Job: the fixed face of a small holding brake. A friction disc is pressed forward against it with 156 N, and it takes half of the brake's 2 N m.

Datum is the rubbing face; your piece lies in front of it. Angles are from the cable side.
- The disc rubs between 33 and 40.5 mm diameter. Its hub boss, 30 mm across, passes through the middle.
- Three spacers behind, on a 46 mm circle at 60°, 180° and 300°, tapped holes beyond them for M2.5 screws with heads 1.4 mm high.
- A plug socket 12.8 mm wide passes through the plate's plane at 0°, from 20.9 mm off the axis outward.
- Soldered wire ends stand 4.0 mm in front of the datum. The housing's bore is 55.5 mm.

The brake holds and doesn't stop a running shaft. Flatness matters, because the air gap is only 0.1 mm. 10,000 a year.

A flat ring with three holes and a notch is a stamping. I use DC01 and grind both faces afterward, since blanking alone doesn't leave them flat enough for a 0.1 mm gap. Phosphate protects the faces. They stay soft, because nothing rubs at speed.

The thickness is 2.1 mm. With 1.4 mm screw heads in front, the stack is 3.5 mm and stays 0.5 mm short of the soldered ends.

The outside is 54 mm, 0.75 mm clear of the housing all round. The 33 mm bore ends where the disc's rubbing ring begins, and leaves 1.5 mm around its boss. Holes of 2.7 mm place the plate closely on M2.5 screws.

The notch for the socket is 15 mm wide with a floor 20.5 mm from the axis. That gives the socket 0.4 mm there and 1.1 mm on each side. The disc's rim is at 20.25 mm, so the notch doesn't cut into the rubbing face.

The model, in FreeCAD:

```python
"""Brake plate. z = 0 is its front face and z points rearward, so the disc rubs on the face at z = PLATE_T."""

import FreeCAD as App
import Part
from FreeCAD import Vector
from math import cos, radians, sin

BRAKE_D = 54
PLATE_T = 2.1
SPACER_PCD = 46
SPACER_ANGLES = (60, 180, 300)
PLATE_HOLE, PLATE_NOTCH_W, PLATE_NOTCH_FLOOR, PLATE_NOTCH_R = 2.7, 15, 20.5, 1.5  # the notch passes the phase socket
LINING_BORE = 33


def polar(radius, angle):
    a = radians(angle)
    return Vector(radius * cos(a), radius * sin(a), 0)


def tube(outside, bore, length):
    return Part.makeCylinder(outside / 2, length).cut(Part.makeCylinder(bore / 2, length))


SPACERS = [polar(SPACER_PCD / 2, a) for a in SPACER_ANGLES]

notch = Part.makeBox(
    BRAKE_D / 2 + 1 - PLATE_NOTCH_FLOOR, PLATE_NOTCH_W, PLATE_T,
    Vector(PLATE_NOTCH_FLOOR, -PLATE_NOTCH_W / 2, 0),
)
floor_corners = [
    e for e in notch.Edges
    if abs(e.CenterOfMass.x - PLATE_NOTCH_FLOOR) < 1e-3 and abs(e.CenterOfMass.z - PLATE_T / 2) < 1e-3
]
notch = notch.makeFillet(PLATE_NOTCH_R, floor_corners)

plate = tube(BRAKE_D, LINING_BORE, PLATE_T).cut(notch)
for spacer in SPACERS:
    plate = plate.cut(Part.makeCylinder(PLATE_HOLE / 2, PLATE_T, spacer))

result = plate.removeSplitter()
Part.show(result)
```
